We need a seal under the service hatch of a connector box on a slaughterhouse robot. The box is hosed down daily, and a fitter opens the hatch now and then to reach a circuit board.

Datum is the hatch's centre. The hatch is a flat plate, 148 wide and 162 high, with 14 mm corner radii. The opening below it is 128 wide and 118 high, with 3 mm corners. Four M6 screws at (±52, ±72) pull the hatch down onto steel washers, 12 mm across and 1.6 mm thick, so the gap is always 1.6 mm. The washers must stay free of the seal.

Both faces are painted aluminium, not machined. 100 a year.

The gap is fixed at 1.6 mm, so thickness alone sets the squeeze. A soft sponge of 2.3 mm is pressed by 0.7 mm, or 30%. That takes up unevenness in painted sheet without bending the hatch between only four screws.

The frame fills the whole overlap: 10 mm wide at the sides, 22 mm at top and bottom. The screws lie in the wide strips. Round each one a 12.6 mm hole clears the washer by 0.3 mm all round, so no foam gets caught under it and spoils the gap. Between hole and opening, 6.7 mm of foam remains, so water that creeps under a screw's head cannot run on into the opening. The threads go right through the lid, so the screws need sealing threadlocker, renewed after each opening.

The frame is laser-cut from foam sheet. It is a flat outline, and 100 a year would not repay a punching tool.

CAD program (CadQuery, mm):

```python
"""Hatch gasket."""

import cadquery as cq


def corners(u, v):
    return [(u, v), (-u, v), (-u, -v), (u, -v)]


FOAM_T = 2.3
LID_SPACER = (3.2, 6, 1.6)
HATCH = (148, 162, 14)
HATCH_WINDOW = (128, 118, 3)
HATCH_HOLES = corners(52, 72)


def rounded_plate(width, height, radius):
    return cq.Workplane("XY").rect(width, height).extrude(FOAM_T).edges("|Z").fillet(radius)


result = (
    rounded_plate(*HATCH)
    .cut(rounded_plate(*HATCH_WINDOW))
    .faces(">Z")
    .workplane(origin=(0, 0, FOAM_T))
    .pushPoints(HATCH_HOLES)
    .hole(2 * (LID_SPACER[1] + 0.3))
)
```
